When a laboratory chiller is rolled over a door sill, its foam-lagged coolant tank, about 50 N when full, must not jump off its tray; an upward jolt of 1 g is assumed. The hold-down, one per chiller and 2,000 a year, fixes to two M5 threads facing outward in the tray's sides, which are 188 mm apart and reach 12 mm below the threads. Measured from the line through these threads, the lagging's top is 135 mm up and as wide as the tray, with a height that varies from tank to tank; a foam collar round the filler begins 17 mm to the rear and a lagged hose leaves the tank's side 18.5 mm to the front, in air that may be damp.

A single strip over the tank, bent down at both sides, reaches the two threads directly. It is cut from 1.21 mm galvanised sheet, whose zinc suits the damp air, and needs only two bends.

The strip is 25 mm wide. That spreads its hold over the soft foam, and still leaves 4.5 mm to the filler collar and 6 mm to the hose. Inside it measures 188 mm, so the legs lie flat against the tray's sides, and they end level with the tray's lower edges.

Each leg has an upright slot of 10 x 5.5 mm in place of a round hole. An M5 screw can sit 2.5 mm above or below the middle, which takes up the differences in tank height.

The legs are hardly loaded: with 25 N in each leg, the metal beside a slot sees 25 / ((25 - 5.5) x 1.21) = 1 MPa. Bending of the top governs. Spread over 188 mm, the 50 N give 50 x 188 / 8 = 1175 N mm, which the middle and the bends share. If the legs can turn at the screws, the bends take 530 N mm and the middle 645 N mm; if the lagging keeps the legs straight, the bends take up to 50 x 188 / 12 = 783 N mm. With a section modulus of 25 x 1.21^2 / 6 = 6.1 mm3 that is 128 MPa at most. Soft galvanised sheet yields at about 140 MPa or more, so the strip holds, but with little to spare: it should not be made thinner or narrower.

The model, in FreeCAD:

```python
"""Tank strap, in the chiller's coordinates: y runs to the front, z up from the floor.

The line through the two threads lies at y = 256, z = 418.79; the tray's middle is at x = -76.
"""

import FreeCAD as App
import Part
from FreeCAD import Vector

T = 1.21
SCREW_HOLE = 5.5
SHELF = 432
TRAY_X, TRAY_W, TRAY_Z, TRAY_LIP = -76, 188, SHELF - T, 24
FOAM_T = 6
TANK_H = 111
TANK = Vector(TRAY_X, 169, TRAY_Z + FOAM_T)
JACKET_TOP = TANK.z + TANK_H + FOAM_T
STRAP_Y = 256
STRAP_W = 25
TIE_Z = TRAY_Z - TRAY_LIP
X, Y, Z = Vector(1, 0, 0), Vector(0, 1, 0), Vector(0, 0, 1)

STRAP_SCREWS = [Vector(TRAY_X + s * TRAY_W / 2, STRAP_Y, TRAY_Z - 12) for s in (-1, 1)]


def rounded_block(left, right, top, radius):
    """A block as wide as the strap, with its two upper edges along y rounded."""
    block = Part.makeBox(right - left, STRAP_W, top - TIE_Z, Vector(left, STRAP_Y - STRAP_W / 2, TIE_Z))
    edges = [e for e in block.Edges
             if abs(e.CenterOfMass.z - top) < 1e-4 and abs(e.CenterOfMass.y - STRAP_Y) < 1e-4]
    return block.makeFillet(radius, edges)


def slot(center, length, width, depth):
    """An upright slot cutter along x, centred on a point."""
    c = center - X * (depth / 2)
    r = width / 2
    up = Z * (length / 2 - r)
    side = Y * r
    wire = Part.Wire([
        Part.LineSegment(c + side - up, c + side + up).toShape(),
        Part.Arc(c + side + up, c + Z * (length / 2), c - side + up).toShape(),
        Part.LineSegment(c - side + up, c - side - up).toShape(),
        Part.Arc(c - side - up, c - Z * (length / 2), c + side - up).toShape(),
    ])
    return Part.Face(wire).extrude(X * depth)


left, right, top = TRAY_X - TRAY_W / 2, TRAY_X + TRAY_W / 2, JACKET_TOP
strap = rounded_block(left - T, right + T, top + T, 2 * T).cut(rounded_block(left, right, top, T))
for screw in STRAP_SCREWS:  # slots take up the tank's scatter
    strap = strap.cut(slot(screw, 10, SCREW_HOLE, 4 * T))

result = strap
Part.show(result)
```
